Each spraying drone stands on four of these, and we build 200 drones a year, so 800 are needed. The leg joins a ground skid to the frame and leans inwards by 16° from upright.

Distances run along the leg from the skid's axis. The lower fitting has an 18.1 mm bore with its floor at 10 mm and a 4.2 mm cross hole at 25 mm. The upper socket has the same bore from 347.2 mm up to its floor at 385.5 mm, with a 4.2 mm cross hole at 360.2 mm. Both holes lie in the plane of the lean. A tank clamp, also bored 18.1 mm, grips the leg between 238 and 251 mm.

In the worst landing the ground pushes up with 128 N at the skid. The leg works outdoors in crop spray. Keep it light.

An 18 mm tube fits all three bores, so the wall and the alloy are the choices left. I take drawn 6061-T6 with a 1 mm wall, sawn, cross-drilled and anodised against the spray.

The worst section is the upper bolt hole, because the holes cut the most strained sides of the tube. There the 128 N acts 360.2 × sin 16° = 99 mm off to the side, which gives 12.7 N·m. The net section has about 148 mm³, so the stress is 86 MPa against a yield of about 276 MPa. The clamp's support isn't counted.

The leg stands on the lower fitting's floor and is 375 mm long. Its top ends at 385 mm, 0.5 mm short of the socket's floor. Both 4.2 mm holes are drilled from the lower end, at 15 and 350.2 mm, so they line up even if the saw strays a little.

The model, in CadQuery:

```python
"""Leg, along z from its lower end, which stands 10 mm up the leg from the skid's axis."""

import math
import cadquery as cq

ARM_Z = 415
ROOT_H = 36
PLATE_T = 2
GEAR_D = 18
GEAR_WALL = 1
FOAM_D = 36
LEG_L = 375
LEG_FOOT = 10
SPLAY = 16
SKID_Z = FOAM_D / 2
LEG_SPAN = (ARM_Z - ROOT_H / 2 - PLATE_T - SKID_Z) / math.cos(math.radians(SPLAY))
TEE_BOLT = 25
SOCKET_BOLT = 32

LEG_HOLES = [(TEE_BOLT - LEG_FOOT, 4.2), (LEG_SPAN - SOCKET_BOLT - LEG_FOOT, 4.2)]

tube = (
    cq.Workplane("XY")
    .circle(GEAR_D / 2)
    .circle(GEAR_D / 2 - GEAR_WALL)
    .extrude(LEG_L)
)
for z, size in LEG_HOLES:
    tube = tube.cut(
        cq.Workplane("YZ").center(0, z).circle(size / 2).extrude(GEAR_D, both=True)
    )

result = tube
```
